One beam is to do four jobs in a toy dragon: the link that lifts the head, the lever that guides it, and the two sides of the jaw. That makes 160,000 a year.

Taking the first hole as datum, pins are needed at every 10 mm from 0 to 60 mm, all parallel. Some turn, at 7.3 mm diameter; some are slit pins of 7.75 mm that must be squeezed by a 7.6 mm bore. Most have an 8.2 mm head or collar that sinks into a mouth 8.4 mm wide and 0.9 mm deep. Most of the slit pins also have a bead, which opens in the same kind of mouth on the far side. Neighbouring pieces lie 10 mm away on every side, and the link and lever swing beside them about their end holes.

A jam at mid-stroke loads the link with 21 N. The harder case is a child pressing a pin into the middle hole with 50 N while the beam rests on its ends. Indoor use; it must be cheap.

Seven holes at 10 mm and neighbours 10 mm off lead to a bar 9.8 mm square, 0.1 mm inside the grid on each face, and 69.8 mm long. The ends are round about the last holes, so the clearance stays the same as the beam swings.

The thinnest place is beside a hole, 1.1 mm on each side, less at the mouths. With 50 N at mid-span the moment is 50 × 60 / 4 = 750 N mm. Over about 29 mm³ of section modulus that gives 26 N/mm², and ABS yields near 40. It holds, without much to spare.

Solid plastic between the holes would sink and cool slowly. Triangular pockets from both faces leave a 1.4 mm web and a wall round every hole. Holes and sides are drafted 0.6 degrees from the middle plane, so a plain two-plate injection mould makes it without slides.

The part in CadQuery (millimetres):

```python
"""Long beam."""

from math import radians, tan
import cadquery as cq

PITCH = 10
GAP = 0.1                       # each face stands this far inside its grid line
BEAM = PITCH - 2 * GAP
HALF = BEAM / 2
BORE = 7.6
MOUTH, MOUTH_DEPTH = 8.4, 0.9   # counterbore that takes a pin's collar or bead; its floor is a cone of 45 degrees, and leads the pin in
SEAT = GAP + MOUTH_DEPTH        # from a grid line to the foot of that cone
CONE = (MOUTH - BORE) / 2
DRAFT = 0.6
SLOPE = tan(radians(DRAFT))
WEB_POCKET = [(-1.8, 3.8), (0, 1.9), (1.8, 3.8)]   # cored triangle between two holes; it leaves a full wall round it
WEB = 1.4                       # left between the pockets of the two faces


def turned(points):
    """A body of revolution about Z from (radius, z) points."""
    return cq.Workplane("XZ").polyline(points).close().revolve(360, (0, 0, 0), (0, 1, 0))


def tapered(diameter, depth):
    """The radius of a hole, or of the pin that fits it, at a depth under the grid plane: both have the same draft."""
    return diameter / 2 - (depth - SEAT) * SLOPE


def pin_hole():
    """The kit's through hole, counterbored at both ends and drafted toward its middle."""
    half = [(0, HALF + 1), (tapered(MOUTH, GAP - 1), HALF + 1), (MOUTH / 2, HALF - MOUTH_DEPTH + CONE), (BORE / 2, HALF - MOUTH_DEPTH)]
    return turned([*half, (tapered(BORE, PITCH / 2), 0), *[(r, -z) for r, z in half[::-1]]])


def web_pockets():
    """The cored triangles between two neighbouring holes, on both faces."""
    depth = HALF - WEB / 2
    return (
        cq.Workplane("XY", origin=(0, 0, -HALF))
        .polyline(WEB_POCKET)
        .close()
        .extrude(depth, taper=DRAFT)
        .mirror("XZ", union=True)
        .mirror("XY", union=True)
    )


def row(count):
    return [(k * PITCH, 0) for k in range(count)]


count = 7
rounded = True

length = (count - 1) * PITCH
profile = cq.Workplane("XY").center(length / 2, 0)
profile = profile.slot2D(length + BEAM, BEAM) if rounded else profile.rect(length + BEAM, BEAM)
beam = profile.extrude(HALF, taper=DRAFT).mirror("XY", union=True)

hole = pin_hole()
for x, y in row(count):
    beam = beam.cut(hole.translate((x, y, 0)))

pockets = web_pockets()
for x, y in row(count - 1):
    beam = beam.cut(pockets.translate((x + PITCH / 2, y, 0)))

result = beam
```
